Inside the robot, the wiring harness must be held at a fixed distance from two removable covers, one under the base and one on the upper arm. One guide for both places, please: 800 a year.

Take the cover's inner face as datum. The harness centre runs 32 above it, parallel to the cover. It sits in a bought rubber bush, slit along one side, that snaps into a 30 hole through 10 mm of material. The cover is 3 mm sheet with two 4.5 holes, 20 apart, set square to the harness.

The leads have plugs on their ends and are up to 6 thick, so they must go in from the side, one at a time. The guide enters with its cover through a round opening of 74, and has 55 of depth behind it. The load is the tug of a twisting harness, some 50 N.

The bush settles the thickness at 10 mm, and that is enough to tap M4 into the foot's edge, with 3 mm left on either side of the thread. So the guide can be one flat piece, stood on edge, with no bent foot or bracket.

I laser-cut it from 10 mm 6061-T6. It is 40 wide with a round head about the harness centre, which leaves a 5 mm ring round the 30 hole. Total height is 52, inside the 55 allowed.

A 7 mm slit at the top, away from the cover, lets a 6 mm lead drop in sideways. The two foot threads are 10 deep and are tapped in a jig; M4 × 10 screws from outside the cover use 7 of that. Tumbling rounds the edges for the leads' sake.

The part in CadQuery (millimetres):

```python
"""Harness guide, lying flat: the cover's inner face is y = 0, and the harness runs along z."""

import cadquery as cq

PITCH = {3: 0.5, 4: 0.7, 5: 0.8, 6: 1, 8: 1.25, 10: 1.5, 12: 1.75}

GUIDE_H, GUIDE_W, GUIDE_T, GUIDE_HOLE, GUIDE_SCREWS = 32, 40, 10, 30, 20
LEAD_SLIT = 7
GUIDE_THREAD, THREAD_DEPTH = 4, 10


def harness_guide_blank():
    return (
        cq.Workplane("XY")
        .center(0, GUIDE_H / 2)
        .rect(GUIDE_W, GUIDE_H)
        .extrude(GUIDE_T)
        .union(cq.Workplane("XY").center(0, GUIDE_H).circle(GUIDE_W / 2).extrude(GUIDE_T))
        .cut(cq.Workplane("XY").center(0, GUIDE_H).circle(GUIDE_HOLE / 2).extrude(GUIDE_T))
        # the leads go in one by one
        .cut(cq.Workplane("XY").center(0, GUIDE_H + GUIDE_W / 2).rect(LEAD_SLIT, GUIDE_W).extrude(GUIDE_T))
    )


pitch = PITCH[GUIDE_THREAD]
guide = (
    harness_guide_blank()
    .copyWorkplane(cq.Workplane("XZ"))
    .pushPoints([(side * GUIDE_SCREWS / 2, GUIDE_T / 2) for side in (1, -1)])
    # the tap drill goes two pitches further
    .cboreHole(GUIDE_THREAD - pitch, GUIDE_THREAD, THREAD_DEPTH, depth=THREAD_DEPTH + 2 * pitch)
)

result = guide
```
